This is the fixed control panel on top of a robotic mower. Datum: its top face, with x from the centre line and y rearward, in mm.

The chassis lid lies parallel, 15 below, with screws coming up at ±45/14, ±55/80 and ±58/142. A 1.5 foam frame on the lid seals the display's space, which ends near y 151. A display board 82 × 136, centred at y 75, has its upper face 8.4 down and screws at ±37/70 and ±37/136. It carries a 69 × 50 screen at y 36 and an encoder at y 112 with a 7 mm bush, sealed by a 7 × 1.5 O-ring. A 2 mm window is bonded on top. A soft start key, 44 × 13, is moulded into the panel's opening at y 77 as a second shot, which holds and seals it. A stop key, 86 × 36, slides 5 mm at y 175.

Sun, rain and hosing. 40,000 a year.

Sun and a visible face point to ASA, injection moulded with 3 mm walls. The panel is an upturned tray, 14 mm deep, about 147 mm wide and 227 long. A cross wall at y 151 separates the dry display space from the stop key, whose opening can let water through.

Six bosses reach the lid 1 mm beyond the tray's edge. They set the gap, so the 1.5 mm foam is squeezed to 1.0 whatever the screw torque.

The encoder's O-ring lies in a 9.4 mm bore, 2.1 deep, which squeezes it by 20% on the bush. The bore opens upward, so water pushes the ring onto its floor, and the bonded window keeps it in. A 20° lead-in widens the mouth to about 10.1 mm, just over the ring's 10.0. A collar 2.5 mm high round the stop key's opening gives the key a longer guide.

The part in build123d (millimetres):

```python
"""Console."""

import math
from build123d import *

MEDIUM = (3.5, 2.8, 4.0, 7.2)
SMALL = (2.9, 2.3, 3.2, 6.0)
DRAFT = 1.0
LID_TOP = -15
BOARD = 1.6
CONSOLE, CONSOLE_FOOT, BULKHEAD = [(50, -10, 10), (74, 128, 30), (51, 217, 10)], -14, 151
CONSOLE_SCREWS, DISPLAY_SCREWS = [(45, 14), (55, 80), (58, 142)], [(37, 70), (37, 136)]  # all inside the gasket
KNOB_SEAL, GLAND_DEPTH, GLAND_LEAD_IN = (7, 1.5), 2.1, (1, 20, 0.3)  # the lead-in's length, angle and edge radius, to ISO 3601-2
WINDOW_THICK = 2
SCREEN = (69, 50, 3.5)
SCREEN_Y = 36
DISPLAY_Z = -10
START_Y = 77
START_KEY = (44, 13)
START_GAP = 0.3
KNOB_Y = 112
STOP_Y = 175
STOP_KEY = (86, 36, 11)
UP = Vector(0, 0, 1)


def slope(degrees):
    return math.tan(math.radians(degrees))


def pairs(places):
    """Each place and its mirror image."""
    return [(side * p[0], *p[1:]) for p in places for side in (1, -1)]


def both(half):
    """A whole outline from its +x half."""
    return [*half, *((-p[0], *p[1:]) for p in reversed(half))]


def outline(corners, grow=0.0, plane=Plane.XY):
    """A face from corners (x, y, radius), moved out all round by grow."""
    if sum(a[0] * b[1] - b[0] * a[1] for a, b in zip(corners, [*corners[1:], corners[0]])) < 0:
        corners = corners[::-1]
    points, runs = [Vector(c[0], c[1]) for c in corners], []
    for k, corner in enumerate(corners):
        come, go = (points[k] - points[k - 1]).normalized(), (points[(k + 1) % len(points)] - points[k]).normalized()
        turn = math.atan2(come.cross(go).Z, come.dot(go))
        out = (come + go).normalized().cross(UP)
        tip = points[k] + out * (grow / math.cos(turn / 2))
        r = corner[2] + math.copysign(1, turn) * grow if corner[2:] and corner[2] else 0
        leg = max(r, 0) * abs(math.tan(turn / 2))
        runs.append((tip - come * leg, tip - out * math.copysign(r / math.cos(turn / 2) - r, turn), tip + go * leg) if leg > 0.01 else (tip,))
    edges = []
    for run, following in zip(runs, [*runs[1:], runs[0]]):
        edges += [*([Edge.make_three_point_arc(*run)] if run[1:] else []), Edge.make_line(run[-1], following[0])]
    return plane.location * Face(Wire(edges))


def oblong(width, length, radius, x=0.0, y=0.0):
    return [(x + i * width / 2, y + j * length / 2, radius) for i, j in ((1, -1), (1, 1), (-1, 1), (-1, -1))]


def prism(corners, start, end, grow=0.0, draft=0.0, plane=Plane.XY):
    """The outline drawn from start to end; a positive draft narrows it on the way."""
    if not draft:
        return Solid.extrude(outline(corners, grow, plane.offset(start)), plane.z_dir * (end - start))
    ends = ((start, grow), (end, grow - abs(end - start) * slope(draft)))
    return Solid.make_loft([outline(corners, g, plane.offset(z)).outer_wire() for z, g in ends], ruled=True)


def peg(at, d, length, way=UP, draft=DRAFT):
    """A round boss, pin or hole of diameter d at its start; a positive draft widens it on the way."""
    plane = Plane(at, z_dir=way)
    return Solid.make_cone(d / 2, d / 2 + length * slope(draft), length, plane) if draft else Solid.make_cylinder(d / 2, length, plane)


def pilot(at, screw, depth, way=UP):
    return peg(at, screw[1], depth, way, -0.6)


def rib(start, end, root, tip, thick):
    """A drafted rib between two points of the plan, thick at its tip."""
    run = Vector(*end) - Vector(*start)
    plane = Plane((Vector(*start) + Vector(*end)) / 2, run, UP)
    return prism(oblong(run.length, thick, 0), tip, root, draft=-0.6, plane=plane)


def turned(profile):
    """A solid of revolution about z from corners (r, z, radius)."""
    return Solid.revolve(outline(profile, plane=Plane.XZ), 360, Axis.Z)


def console_openings():
    return [prism(oblong(SCREEN[0] - 10, SCREEN[1] - 5, 2, 0, SCREEN_Y), 0, -3), prism(oblong(*START_KEY, 3, 0, START_Y), WINDOW_THICK, -3, START_GAP), peg((0, KNOB_Y, -3), 7.4, 3 + WINDOW_THICK, draft=0)]


def knob_gland():
    """The bore that squeezes the knob's O-ring on the encoder's bush. It opens outward, so that water presses the ring onto its floor, and the window closes it."""
    r, (length, angle, edge) = KNOB_SEAL[0] / 2 + 0.8 * KNOB_SEAL[1], GLAND_LEAD_IN
    mouth = r + length * slope(angle)
    return Pos(0, KNOB_Y) * turned([(0, -GLAND_DEPTH), (r, -GLAND_DEPTH), (r, -length, edge), (mouth, 0, edge), (mouth + 1, 0), (mouth + 1, 1), (0, 1)])


stop = oblong(*STOP_KEY[:2], 6, 0, STOP_Y)
with BuildPart() as console:
    add(prism(both(CONSOLE), CONSOLE_FOOT, 0, draft=DRAFT))
    add(prism(stop, 0, 2.5, 2.8, 10))
    with BuildPart(mode=Mode.SUBTRACT):
        add(prism(both(CONSOLE), CONSOLE_FOOT, -3, -3, DRAFT))
        add(rib((-80, BULKHEAD), (80, BULKHEAD), 0, CONSOLE_FOOT, 2.4), mode=Mode.SUBTRACT)
        add([peg((x, y, DISPLAY_Z + BOARD), SMALL[3], 8) for x, y in pairs(DISPLAY_SCREWS)], mode=Mode.SUBTRACT)
    add([peg((x, y, LID_TOP), MEDIUM[3], -LID_TOP - 2) for x, y in pairs(CONSOLE_SCREWS)])
    add([pilot((x, y, LID_TOP), MEDIUM, 12) for x, y in pairs(CONSOLE_SCREWS)] + [pilot((x, y, DISPLAY_Z + BOARD), SMALL, 7) for x, y in pairs(DISPLAY_SCREWS)], mode=Mode.SUBTRACT)
    add([*console_openings(), prism(stop, -3, 2.5, 0.3, 0.6), knob_gland()], mode=Mode.SUBTRACT)

result = console.part
```
